To open an aircraft's canopy by finger we need a quarter-turn stud that stands in a plastic cup of 15.2 mm bore. Taking the cup's flange seat as zero, the cup's floor is 11 mm down and 2.3 mm thick, with a keyhole of 4.6 mm and a slot of 11.8 by 3.2 mm; a 14 mm spring on the floor, 9 mm long when fitted, pushes the stud up with 9 N. The stud hooks under a 3 mm plate whose underside is 46 mm down, with the same keyhole and a notch 0.6 mm deep across it. A recess of 8.9 mm radius at the cup's mouth, floor 2.15 mm down, limits the turn to 90 degrees, and a DIN 6799 clip of size 3.2 must stop it 1 mm above its seat when open. A finger applies about 0.1 N m. Yearly need: 6,000.

The stud is long and thin and is twisted by hand, so I mould it in glass-filled nylon. The clip groove, 3.2 mm across, is the weakest section: 0.1 N m gives 16 × 100 / (π × 3.2³) = 16 MPa.

The shank is 4 mm, loose in the 4.6 mm keyhole. Two round lugs, 2.8 mm thick and 11 mm across the tips, pass the slot and then sit in the notch with their tops 45.4 mm down. The spring holds them there, so vibration cannot turn the stud. The end below them is tapered to find the hole.

The head is 14.6 mm across, which covers the spring and runs in the bore. A 2.4 mm thick grip stands on it, and one end reaches out 8.6 mm as the nib that meets the stops.

The mould parts through the axis, so lugs, head, grip and groove all come without side slides. The head's faces are slightly coned to release.

CAD program (build123d, mm):

```python
"""Latch stud."""

from build123d import *

SEAT_Z = 20  # top of the plate; this and LATCH_Z, the cup's flange seat, are heights in the aircraft
PLY = 3
LATCH_Z = 63
BEZEL_T = 2
CUP_DEPTH = 11
CUP_WALL = 2.3
STUD_D, HEAD_D, HEAD_T, GRIP_T, NIB_R = 4, 14.6, 2, 2.4, 8.6
LUG_D = 2.8
LUG_L = 11
DETENT = 0.6
CLIP_GROOVE, CLIP_D, CLIP_T, STUD_RISE = 3.2, 7, 0.6, 1  # a DIN 6799 clip lets the open stud rise this far
SPRING_L = 9
HEAD_Z = SPRING_L - CUP_DEPTH + 0.05
NIB_Z = HEAD_Z + HEAD_T / 2
CLIP_Z = -CUP_DEPTH - CUP_WALL - STUD_RISE - CLIP_T
UP = (Align.CENTER, Align.CENTER, Align.MIN)


def make_ring(bore, d, length, lead_in=0):
    with BuildPart() as ring:
        Cylinder(d / 2, length, align=UP)
        if lead_in:
            chamfer(ring.edges().filter_by(GeomType.CIRCLE), lead_in)
        Cylinder(bore / 2, length, align=UP, mode=Mode.SUBTRACT)
    return ring.part


lug_z = SEAT_Z - PLY + DETENT - LATCH_Z - LUG_D / 2
r, top, cone = STUD_D / 2, HEAD_Z + HEAD_T, 0.25
with BuildPart() as stud:
    with BuildSketch(Plane.YZ):
        Polygon((0, lug_z - 3.5), (0.6, lug_z - 3.5), (r, lug_z - 1.5), (r, HEAD_Z - cone), (HEAD_D / 2, HEAD_Z), (HEAD_D / 2, top), (0, top + cone), align=None)
    revolve(axis=Axis.Z)
    with BuildSketch(Plane.YZ):  # finger grip, one end of which is the nib
        Polygon((0.5 - HEAD_D / 2, NIB_Z), (NIB_R, NIB_Z), (NIB_R, BEZEL_T + 0.5), (4, BEZEL_T + 2.5), (-4, BEZEL_T + 2.5), (0.5 - HEAD_D / 2, BEZEL_T + 0.5), align=None)
    extrude(amount=GRIP_T / 2, both=True)
    with Locations(Location((0, 0, lug_z), (90, 0, 0))):
        Cylinder(LUG_D / 2, LUG_L)  # bayonet lugs
    with Locations((0, 0, CLIP_Z - 0.02)):
        add(make_ring(CLIP_GROOVE, CLIP_D, CLIP_T + 0.05), mode=Mode.SUBTRACT)

result = stud.part
```
